First gear of a toy's flywheel motor, fixed on the driven axle. It steps the speed up 4.5 times. Distances in mm along the axle from the toy's centre plane.

- Mating pinion: 12 teeth, module 0.6, 20°, profile shift +0.3, at 19.8 centres, from -5.8 to -1.
- Beside the pinion, from -1 to 1.2, turns a wheel of 16.6 radius on the pinion's axis.
- Axle: 3 mm, with a knurled 3.3 mm seat from -5.2 to 0.3. The gear comes from the right.
- Box: a boss 5.2 across ends at -5.7 on the left; the cover's wall is at 7 on the right. These two must keep the gear in line.
- Tooth load up to 14 N, when the tyres skid.
- Greased, in a closed box.
- 100,000 a year.

A ratio of 4.5 on 12 teeth gives 54, and the profile is shifted by -0.3 to keep the centres at 19.8 mm. Acetal suits it: it slides well and moulds accurately. The teeth are 3.4 mm wide and lie inside the pinion's width. Bending is about 14 / (3.4 x 0.6 x 0.4) = 17 MPa, low for acetal.

A solid disc would shrink unevenly and pull the teeth out of round, so there is a 1.4 mm web between rim and hub. A 5.2 mm sleeve runs on to 6.8, 0.2 mm from the cover. With the boss on the left it limits end play to 0.4 mm. The neighbouring wheel comes within 19.8 - 16.6 = 3.2 mm of the axle, and the sleeve's 2.6 mm radius passes it.

The bore is 3.05 mm, then 3.22 mm over the seat. Its step stops on the seat's shoulder.

The part in CadQuery (millimetres):

```python
"""Axle gear. It runs between a boss of the case and the cover, which keep the teeth in line; the step in its bore stops on the axle's seat."""

from math import acos, cos, pi, radians, sin, tan
import cadquery as cq

WALL = 1.4
DRAFT = 1
FINE_DRAFT = 0.6
PLAY = 0.2
TIGHT = 0.08
AXLE_D = 3
MODULE, WHEEL_TEETH, SHIFT, BACKLASH, PRESSURE = 0.6, 54, 0.3, 0.1, 20
CASE_IN = 7
GEAR_X = -5.5
GEAR_FACE = 3.4
SLEEVE_D = 5.2
GEAR_SEAT_D = 3.3
GEAR_HUB = (GEAR_X, GEAR_X + 5.8)


def toothed(teeth, z0, z1):
    """Involute spur teeth. Wheels are shifted in and have a tooth on y."""
    shift, phase = -SHIFT, pi / 2
    pitch, pressure = MODULE * teeth / 2, radians(PRESSURE)
    base, root, tip = pitch * cos(pressure), pitch - MODULE * (1.25 - shift), pitch + MODULE * (1 + shift)

    def flank(r, tooth, side):
        roll = acos(min(1, base / r))
        half = (pi / 2 + 2 * shift * tan(pressure) - BACKLASH / MODULE / 2) / teeth + tan(pressure) - pressure - tan(roll) + roll
        angle = phase + 2 * pi * tooth / teeth + side * half
        return r * cos(angle), r * sin(angle)

    outline = cq.Workplane("XY", origin=(0, 0, z0)).moveTo(*flank(root, 0, -1))
    for k in range(teeth):
        outline = (
            outline.threePointArc(flank(pitch, k, -1), flank(tip, k, -1))
            .lineTo(*flank(tip, k, 1))
            .threePointArc(flank(pitch, k, 1), flank(root, k, 1))
            .lineTo(*flank(root, k + 1, -1))
        )
    return outline.close().extrude(z1 - z0)


face = GEAR_X + GEAR_FACE
floor = GEAR_X + WALL

# Drafted recess between the hub and the rim
recess = (
    cq.Workplane("XZ")
    .polyline([
        (7 / 2 - (floor - GEAR_X) * tan(radians(DRAFT)), floor),
        (27.5 / 2 - (face - floor) * tan(radians(5)), floor),
        (27.5 / 2, face),
        (7 / 2 - GEAR_FACE * tan(radians(DRAFT)), face),
    ])
    .close()
    .revolve(360, (0, 0, 0), (0, 1, 0))
)

sleeve = (
    cq.Workplane("XY", origin=(0, 0, face))
    .circle(SLEEVE_D / 2)
    .extrude(CASE_IN - PLAY - face, taper=FINE_DRAFT)
)

# The axle's seat is the wide part of the bore
result = (
    toothed(WHEEL_TEETH, GEAR_X, face)
    .cut(recess)
    .union(sleeve)
    .faces("<Z")
    .workplane(origin=(0, 0, GEAR_X))
    .cboreHole(AXLE_D + 0.05, GEAR_SEAT_D - TIGHT, GEAR_HUB[1] + 0.25 - GEAR_HUB[0])
)
```
